The base of our filter press has a wing on the left for a reagent dispenser. This bar forms the wing's outer end. Take its front end, outer face and underside as datum.

- The front bar crosses its front end and has a 6 mm locating hole, 10 mm deep, 31 mm up and 7.5 mm in from the outer face.
- The wing's rear bar, 15 mm thick, butts against the inner face, which lies 15 mm in. Its centre is 174.5 mm back, and its end has M4 threads at heights 19 and 43 mm.
- The frame ends 182 mm back and is 50 mm high.
- The 4 mm deck rests on top, with M3 countersunk holes 35 and 135 mm back, 7.5 mm in.

A person lifting the station at this end takes half its weight, 130 N. Water and 70% ethanol may be spilt over it. Yearly need: 40.

A plain bar is enough for the end of the wing. I saw 182 mm of 15 x 50 mm flat bar in 6061-T6, drill and tap it in a jig, ream the dowel hole to 5.98 mm, since a drilled one would be too wide to grip the dowel, and anodise it. Lifted in the middle, it sees 130 N x 182 mm / 4 = 5,900 N mm, or about 1 MPa over 6,250 mm³.

The two ends are joined differently. At the front, a 6 mm dowel pressed into a 12 mm deep hole locates the bar against the front bar, whose face needs no screw through it. At the rear, two M4 screws pass through from outside into the wing's rear bar. They sit 24 mm apart in height, so the joint cannot turn, and their countersunk heads lie flush with the outer face.

Two M3 threads in the top, 7.5 mm deep, take the deck screws, which also tie this bar to the front one.

The model, in OpenSCAD:

```openscad
// End rim.

$fn = 96;

PITCH = 0.5;  // M3
CLEAR = 4.5;  // M4
WING_X = -392;
WING_Y = 197;
FOOT_H = 16;
RIM_H = 50;
RIM_T = 15;
RIM_TOP = FOOT_H + RIM_H;
CORNER_DOWEL = 47;  // heights of the frame's joints
CORNER_SCREWS = [35, 59];
RIM_X = WING_X + RIM_T / 2;
RIM_L = WING_Y - RIM_T;
DECK_SCREWS = [50, 150];  // along y
eps = 0.01;

// Holes start at the origin and go down along -z.
module drill(d, depth) {
    translate([0, 0, -depth]) cylinder(d = d, h = depth + eps);
}

// A blind thread over its deeper core hole.
module tap(m, depth) {
    drill(m, depth);
    drill(m - PITCH, depth + 3 * PITCH);
}

module countersink(m, depth) {
    drill(CLEAR, depth + eps);
    translate([0, 0, -0.62 * m]) cylinder(r1 = m / 2, r2 = 1.12 * m, h = 0.62 * m);
    cylinder(r = 1.12 * m, h = eps);
}

// The rim is drawn in the frame's coordinates, then centred on the origin.
translate([-RIM_X, -(RIM_T + WING_Y) / 2, -(FOOT_H + RIM_H / 2)])
difference() {
    translate([WING_X, RIM_T, FOOT_H]) cube([RIM_T, RIM_L, RIM_H]);

    for (y = DECK_SCREWS)
        translate([RIM_X, y, RIM_TOP]) tap(3, 7.5);

    for (z = CORNER_SCREWS)
        translate([WING_X, WING_Y - RIM_T / 2, z]) rotate([0, -90, 0]) countersink(4, RIM_T);

    translate([RIM_X, RIM_T, CORNER_DOWEL]) rotate([90, 0, 0]) drill(5.98, 12);
}
```
